Please design the pressure body of a double-acting air clamp. Datum is the centre of its top face, z up.

A flange closes the top. Its 25.94 mm spigot reaches 4.4 mm down and carries an O-ring at z -2; two M4 screws come through it at x,y (-9.5,-13) and (9.5,13). The piston runs on a seal for a 25 mm bore, in a groove 5 to 7.6 mm above the piston's underside. That underside travels from z -15.3 to z -58, where a rubber ring 1 mm proud, 12 mm inside and 20 mm outside, must meet a solid floor.

Two G1/8 ports belong on the rear face (+x), one for each side of the piston, with no outside pipes. Air is oil-free, 6 bar at most. The speed must be limited inside the body, so that a clamp without flow controls does not slam open.

The head above is 34 mm wide, and the cylinder may not pass 35 mm (y). Flange screws are driven from below at x ±21.5, with 7 mm heads. We build 1,500 a year.

The block is sawn from extruded 6061 bar, then milled, bored blind, honed and hard anodised for the sliding seal. It is 30 x 34 mm, clear of the flange screws and no wider than the head. The bore's thinnest outer side under pressure, at the mouth, is 2 mm, which at 6 bar sees only 0.6 x 13 / 2 = 3.9 MPa. The longer port's drill point comes within 1.9 mm of the front face; even a flat disc of that thickness would see only 0.75 x 0.6 x (4.4 / 1.9)² = 2.4 MPa.

The blind floor, 15.5 mm above the foot, needs no second cover and leaves room for both ports below it. One port feeds a cross drilling and a hole up through the floor. The other meets a 3.2 mm passage that climbs a free corner to the top of the bore. Pressed balls close the drilled ends.

Each air way narrows to a 0.7 mm throttle. The top of the bore opens to 26 mm through a 30° taper, so the piston's seal slides in uncut. The body is 74.5 mm tall.

The part in OpenSCAD (millimetres):

```openscad
// Cylinder. Here z runs up from the foot; the brief's datum, the centre of the top face, is at z 74.5.

$fn = 96;
eps = 0.01;

WIDTH = 34;  // along y, the same as the head
HALF = WIDTH / 2;
CYL_DEPTH = 30;
CYL_HEIGHT = 74.5;
CYL_CORNER = 1.5;
BORE = 25;
BORE_FLOOR = 15.5;
MOUTH_D = 26;  // takes the flange's spigot
MOUTH_DEPTH = 6.5;
MOUTH_LEAD = 30;  // degrees, eases the seals in
PORT_Y = 8.5;
PORT_Z = 9;
SPOT_D = 15;
SPOT_DEPTH = 0.5;

// Blind holes: [d, depth, core, core_depth, lead]
// tapped or reamed to d and depth, over a drilled core; lead is the chamfer at the mouth
POINT = 140;
CLOSE_PORT = [9.728, 7.5, 8.8, 10, 0.4];  // G1/8, ISO 228; feeds the piston's underside
OPEN_PORT = [9.728, 7.5, 8.8, 26, 0.4];  // G1/8; feeds the rod side
AIR_D = 3.2;
BALL_SEAT_D = 3.45;
BALL_SEAT = 3.7;
BALL_SEAT_LEAD = 0.1;
CROSS_HOLE = [BALL_SEAT_D, BALL_SEAT, AIR_D, HALF, BALL_SEAT_LEAD];
FEED_HOLE = [5.5, 0, 5.5, BORE_FLOOR - PORT_Z + AIR_D / 2 + 0.5, 0];  // through the floor of the bore
CORNER_X = 9.5;
CORNER_Y = 13;
TIE_SCREWS = [[-CORNER_X, -CORNER_Y], [CORNER_X, CORNER_Y]];
PASSAGE = [-CORNER_X, CORNER_Y];  // lengthwise air passage
THROTTLE_D = 0.7;  // one in each air way; they limit the speed of the swing
THROTTLE_DEPTH = 3;
TIE_THREAD = [4, 10.5, 3.3, 12, 0.2];

MOUTH_Z = CYL_HEIGHT - MOUTH_DEPTH;
MOUTH_TAPER = (MOUTH_D - BORE) / 2 / tan(MOUTH_LEAD);

// Depth of a blind hole to the tip of its drill point
function tip(hole) = hole[3] + hole[2] / 2 / tan(POINT / 2);

// What a blind hole takes away, mouth on z = 0
module drilled(hole) {
    r = hole[0] / 2;
    depth = hole[1];
    core = hole[2] / 2;
    lead = hole[4];
    rotate_extrude()
        polygon([
            [0, eps], [r + lead, eps], [r + lead, 0],
            if (lead > 0) [r, -lead],
            if (r > core) [r, -depth],
            if (r > core) [core, -depth],
            [core, -hole[3]], [0, -tip(hole)]
        ]);
}

// Seat for a sealing ball, with the chamfer at its mouth on z = 0
module ball_seat() {
    r = BALL_SEAT_D / 2;
    rotate_extrude()
        polygon([
            [0, eps], [r + BALL_SEAT_LEAD, eps], [r + BALL_SEAT_LEAD, 0],
            [r, -BALL_SEAT_LEAD], [r, -BALL_SEAT], [0, -BALL_SEAT]
        ]);
}

module cylinder_section() {
    offset(r = CYL_CORNER)
        square([CYL_DEPTH - 2 * CYL_CORNER, WIDTH - 2 * CYL_CORNER], center = true);
}

module bore() {
    top_r = MOUTH_D / 2 + (MOUTH_D - BORE) / 2;
    rotate_extrude($fn = 192)
        polygon([
            [0, BORE_FLOOR], [BORE / 2, BORE_FLOOR],
            [BORE / 2, MOUTH_Z - MOUTH_TAPER], [MOUTH_D / 2, MOUTH_Z],
            [MOUTH_D / 2, CYL_HEIGHT - MOUTH_TAPER], [top_r, CYL_HEIGHT],
            [top_r, CYL_HEIGHT + eps], [0, CYL_HEIGHT + eps]
        ]);
}

module port(hole) {
    rotate([0, 90, 0]) {
        cylinder(d = SPOT_D, h = SPOT_DEPTH + eps);
        drilled(hole);
    }
}

module throttle() {
    cylinder(d = THROTTLE_D, h = 2 * THROTTLE_DEPTH, center = true);
}

difference() {
    linear_extrude(CYL_HEIGHT) cylinder_section();

    bore();

    for (p = TIE_SCREWS)
        translate([p.x, p.y, CYL_HEIGHT]) drilled(TIE_THREAD);

    translate([CYL_DEPTH / 2 - SPOT_DEPTH, -PORT_Y, PORT_Z]) port(CLOSE_PORT);
    translate([CYL_DEPTH / 2 - SPOT_DEPTH, PORT_Y, PORT_Z]) port(OPEN_PORT);

    // Closing air: throttle, cross drilling, then up through the floor
    translate([CYL_DEPTH / 2 - SPOT_DEPTH - tip(CLOSE_PORT) + 0.2, -PORT_Y, PORT_Z])
        rotate([0, -90, 0]) throttle();
    translate([0, -HALF, PORT_Z]) rotate([90, 0, 0]) drilled(CROSS_HOLE);
    translate([0, 0, BORE_FLOOR]) drilled(FEED_HOLE);

    // Opening air: up the corner, then through a throttle into the mouth
    translate([PASSAGE.x, PASSAGE.y, 0]) {
        translate([0, 0, -eps]) cylinder(d = AIR_D, h = CYL_HEIGHT + 2 * eps);
        translate([0, 0, CYL_HEIGHT]) ball_seat();
        rotate([180, 0, 0]) ball_seat();
    }
    rotate([0, 0, atan2(PASSAGE.y, PASSAGE.x)])
        translate([(BORE + MOUTH_D) / 4, 0, MOUTH_Z - MOUTH_TAPER / 2])
            rotate([0, 90 + MOUTH_LEAD, 0]) throttle();
}
```
